The hull carries everything on an 88 kg outdoor inspection robot; 50 a year. Datum: robot's centre on the floor, y lengthwise, z up, mm. Four wheel units meet upright faces at x ±88, y ±240, z 351, with M8 threads at ±18/±15, dowels at ±25 and a 12 cable way; each brings up to 290 N m. Their legs sweep radius 120 about x ±181 up to z 229, narrowing to 94 at z 311. A sealed lid lies at z 390, with M5 screws at ±129/±40, ±129/±125, ±83/±185, ±83/±272. The battery, 190 × 216 × 94, has M6 threads at ±70/±64.5. Side pods with 95.8 spigots sit at x ±120, y ±64.5, z 282, with M5 screws at ±35/±54, M4 at ±48/±40. End covers: y ±282, M5 at x ±61, z 367. Flank covers: M4 at y ±61, ±166, z 385. M20 cable fittings: ends z 345, sides z 361.

An open box with bores on every side and solid pads at its corners suits a sand casting: fifty a year justify a pattern, and the block for milling it whole would weigh 74 kg. I choose A356, with the open side up round one core and 1° of draft.

The middle is a rectangular bay for the battery, with 7 mm walls, which thicken downward at the milled sides, and an 8 mm floor. Toward the ends it becomes a trough of 75 mm radius. A square section would stand in the way of the legs; the round one lets their corners pass with about 4 mm to spare. Two ribs stiffen each trough.

The pads are 16 mm thick behind the M8 screws, whose heads seat inside on milled faces. Flange, sides, pads and ends carry stock and are milled, because seals and dowels need true faces. Everything else stays as cast.

The threads for pods and end covers run right through walls of 7 to 10 mm into the hull, so their screws go in with thread locker all round, which also keeps the water out. The M8 and battery screws pass through clearance holes and need sealing washers under their heads.

The model, in build123d:

```python
"""Hull."""

import math
from functools import cache
from build123d import *

PITCH = {2.5: 0.45, 3: 0.5, 4: 0.7, 5: 0.8, 6: 1, 8: 1.25, 12: 1, 16: 1, 20: 1.5, 22: 1}
CLEAR = {2.5: 2.9, 3: 3.4, 4: 4.5, 5: 5.5, 6: 6.6, 8: 9}


def corners_of(u, v, about=(0, 0)):
    return [(about[0] + a * u, about[1] + b * v) for a, b in ((1, 1), (-1, 1), (-1, -1), (1, -1))]


def both(points):
    """Points and their mirror images across u = 0; half an outline gives the whole."""
    return [*points, *((-p[0], *p[1:]) for p in points[::-1] if p[0])]


def across(points):
    """The same across v = 0."""
    return [*points, *((p[0], -p[1], *p[2:]) for p in points[::-1] if p[1])]


WHEELBASE = 480
HOUSING_Z = 326
PAD_X, FOOT_HALF, FOOT_Z = 88, 32, 351  # the foot meets the hull's pad here
FOOT_BOLTS, FOOT_PINS, FOOT_WAY = corners_of(18, 15, (0, FOOT_Z)), both([(25, FOOT_Z)]), 12
HULL_TOP = 390
BELLY = 216
FLANGE_Z = 378
DRAFT = 1
CAST_WALL = 7
CAST_STOCK = 2.5
BAY_X, BAY_Y, FLOOR_Z = 120, 132, 224
TROUGH_R, TROUGH_Z, HULL_END, RIB_R, RIB_YS = 75, 298, 282, 81, (155, 195)
LID_X, LID_Y, LID_END = 137, 147, 286
LID_BOLTS = [p for u, v in ((129, 40), (129, 125), (83, 185), (83, 272)) for p in corners_of(u, v)]
POD_Y = 64.5
POD_Z = 282
POD_HOLE = 48
POD_BOLTS = corners_of(35, 54)
POD_FEET = corners_of(48, 40)
BATTERY_BOLTS = corners_of(70, POD_Y)
END_BOLTS = both([(61, 367)])
END_GLAND = (0, 345)
SIDE_GLAND = (0, 361)
FLANK_BOLTS = both([(61, 385), (166, 385)])
XY, YZ, XZ = Plane.XY, Plane.YZ, Plane.XZ  # the normal of XZ is -y
CUT, KEEP = Mode.SUBTRACT, Mode.INTERSECT
MIDDLE = [(0, 0)]


def shape(points):
    """A polygon; a third number rounds that corner."""
    with BuildSketch(mode=Mode.PRIVATE) as sketch:
        Polygon(*(p[:2] for p in points), align=None)
        for radius in {p[2] for p in points if len(p) > 2}:
            fillet([v for v in sketch.vertices() if any(p[2:] == (radius,) and math.dist(p[:2], (v.X, v.Y)) < 1e-6 for p in points)], radius)
    return sketch.sketch


def oblong(width, height, radius=0, at=MIDDLE):
    with BuildSketch(mode=Mode.PRIVATE) as sketch:
        with Locations(*at):
            if radius * 2 >= min(width, height):
                SlotOverall(max(width, height), min(width, height), rotation=90 * (height > width))
            elif radius:
                RectangleRounded(width, height, radius)
            else:
                Rectangle(width, height)
    return sketch.sketch


def discs(diameter, at=MIDDLE):
    with BuildSketch(mode=Mode.PRIVATE) as sketch:
        with Locations(*at):
            Circle(diameter / 2)
    return sketch.sketch


def slab(sketch, z0, z1, plane=XY, mode=Mode.ADD, taper=0):
    sketch = shape(sketch) if isinstance(sketch, list) else sketch
    return extrude(plane.offset(z0).location * sketch, amount=abs(z1 - z0), dir=plane.z_dir * math.copysign(1, z1 - z0), taper=taper, mode=mode)


def holes(diameter, z0, z1, at=MIDDLE, plane=XY):
    slab(discs(diameter, at), z0, z1, plane, CUT)


def chamfered(profile):
    """A turned profile with its chamfers worked out."""
    points = []
    for before, point, after in zip(profile[-1:] + profile, profile, profile[1:] + profile[:1]):
        if len(point) < 3:
            points.append(point)
            continue
        for other in (before, after):
            share = point[2] / math.dist(point[:2], other[:2])
            points.append(tuple(a + (b - a) * share for a, b in zip(point[:2], other)))
    return points


def turned(profile, at=MIDDLE, plane=XY, mode=Mode.ADD):
    solid = revolve(XZ.location * (shape(chamfered(profile)) if isinstance(profile, list) else profile), Axis.Z, mode=Mode.PRIVATE)
    add([plane.location * Pos(*p) * solid for p in at], mode=mode)


def drilled(diameter, z, depth, at=MIDDLE, plane=XY):
    """A blind hole from z, with the drill's point; the sign of depth is its direction."""
    turned([(0, z), (diameter / 2, z), (diameter / 2, z + depth), (0, z + depth + math.copysign(diameter / 2 * math.tan(math.radians(20)), depth))], at, plane, CUT)


def tapped(size, z, depth, at=MIDDLE, plane=XY):
    """A thread of that depth, drilled two pitches deeper; in a thinner wall it comes out on the far side."""
    drilled(size - PITCH[size], z, depth + math.copysign(2 * PITCH[size], depth), at, plane)
    holes(size, z, z + depth, at, plane)


def bored(radius, z0, z1, at=MIDDLE, plane=XY, lead=0.5):
    """A fitting bore with a lead-in at z0."""
    turned([(0, z0), (radius + lead, z0), (radius, z0 + math.copysign(lead, z1 - z0)), (radius, z1), (0, z1)], at, plane, CUT)


def rim_at(part, z, plane=XY):
    """The outer edges of the flat faces at that level."""
    return [e for f in part.faces().filter_by(plane) if abs(plane.to_local_coords(f.center()).Z - z) < 1e-4 for e in f.outer_wire().edges()]


def trough(radius, top=HULL_TOP + CAST_STOCK):
    """A round-bottomed section whose sides lean out by the draft."""
    lean = math.radians(DRAFT)
    side = (radius * math.cos(lean), TROUGH_Z - radius * math.sin(lean))
    brim = (side[0] + (top - side[1]) * math.tan(lean), top)
    with BuildSketch(mode=Mode.PRIVATE) as section:
        with BuildLine():
            Polyline(side, brim, (-brim[0], top), (-side[0], side[1]))
            ThreePointArc((-side[0], side[1]), (0, TROUGH_Z - radius), side)
        make_face()
    return section.sketch


def lid_outline(side=0, end=0):
    return both(across([(PAD_X + side, LID_END + end, 6), (PAD_X + side, LID_Y, 10.5), (LID_X + end, LID_Y, 6)]))


def drafted(sketch, bottom, edge=0, within=None):
    """A body that narrows from the parting down to `bottom`; within: its section along y."""
    with BuildPart(mode=Mode.PRIVATE) as body:
        slab(sketch, HULL_TOP + CAST_STOCK, bottom, taper=DRAFT)
        if edge:
            fillet(rim_at(body, bottom), edge)
        if within:
            slab(within, -2 * HULL_END, 2 * HULL_END, XZ, KEEP)
    return body.part


@cache
def hull_room():
    with BuildPart(mode=Mode.PRIVATE) as room:
        add(drafted(oblong(2 * (BAY_X - CAST_WALL), 2 * (BAY_Y - CAST_WALL), 10), FLOOR_Z, 5))
        add(drafted(oblong(200, 2 * (HULL_END - CAST_WALL)), FLOOR_Z, within=trough(TROUGH_R - CAST_WALL)))
    return room.part


@cache
def hull_casting():
    """As it leaves the sand: parted at the flange, with stock on flange, sides, pads and ends."""
    lean = (HULL_TOP - BELLY) * math.tan(math.radians(DRAFT))
    pads = [(0, way * WHEELBASE / 2) for way in (-1, 1)]
    with BuildPart() as casting:
        add(drafted(oblong(2 * (BAY_X + CAST_STOCK + lean), 2 * BAY_Y, 12), BELLY, 4))
        add(drafted(oblong(200, 2 * (HULL_END + CAST_STOCK)), BELLY, within=trough(TROUGH_R)))
        for y in RIB_YS:
            for way in (-1, 1):
                add(drafted(oblong(200, 11, 0, [(0, way * y)]), BELLY, within=trough(RIB_R)))
        for pad in pads:
            add(drafted(oblong(2 * (PAD_X + CAST_STOCK + 1), 2 * FOOT_HALF + 8, 5, [pad]), HOUSING_Z - 4))
        add(drafted(shape(lid_outline(CAST_STOCK + 1.5, CAST_STOCK)), FLANGE_Z))
        add(hull_room(), mode=CUT)
    return casting.part


def sides(plane):
    """A plane and the one that faces it from the other side of the hull."""
    return plane, plane.rotated((0, 0, 180))


@cache
def make_hull():
    pods = both([(POD_Y, POD_Z)])
    with BuildPart() as hull:
        add(hull_casting())
        slab(lid_outline(), BELLY, HULL_TOP, mode=KEEP)
        for side in sides(YZ):
            slab(oblong(2 * BAY_Y + 8, FLANGE_Z, 0, [(0, FLANGE_Z / 2)]), BAY_X, LID_X, side, CUT)
            bored(POD_HOLE, BAY_X, BAY_X - 16, pods, side, 0.8)
            tapped(5, BAY_X, -18, [(y + u, z + v) for y, z in pods for u, v in POD_BOLTS], side)
            tapped(4, BAY_X, -12, [(y + u, z + v) for y, z in pods for u, v in POD_FEET], side)
            holes(20, BAY_X, BAY_X - 12, [SIDE_GLAND], side)
            for y, z in FLANK_BOLTS:
                tapped(4, LID_X if abs(y) < LID_Y else PAD_X, -9, [(y, z)], side)
            for y in (-WHEELBASE / 2, WHEELBASE / 2):
                holes(CLEAR[8], PAD_X, 60, [(y + u, z) for u, z in FOOT_BOLTS], side)
                drilled(6, PAD_X, -9, [(y + u, z) for u, z in FOOT_PINS], side)
                holes(FOOT_WAY, PAD_X, 60, [(y, FOOT_Z)], side)
        for y in (-WHEELBASE / 2, WHEELBASE / 2):  # seats for the heads of the corner bolts
            slab(oblong(2 * (PAD_X - 16), 68, 8.5, [(0, y)]), HOUSING_Z + 2, HULL_TOP, mode=CUT)
        for end in sides(XZ):
            slab(both([(PAD_X, HULL_TOP), (PAD_X, HOUSING_Z + 2)]), HULL_END, LID_END, end, CUT)
            tapped(5, HULL_END, -14, END_BOLTS, end)
            holes(20, HULL_END, HULL_END - 12, [END_GLAND], end)
        tapped(5, HULL_TOP, -12.5, LID_BOLTS)
        holes(CLEAR[6], BELLY, FLOOR_Z, BATTERY_BOLTS)
    return hull.part


result = make_hull()
```
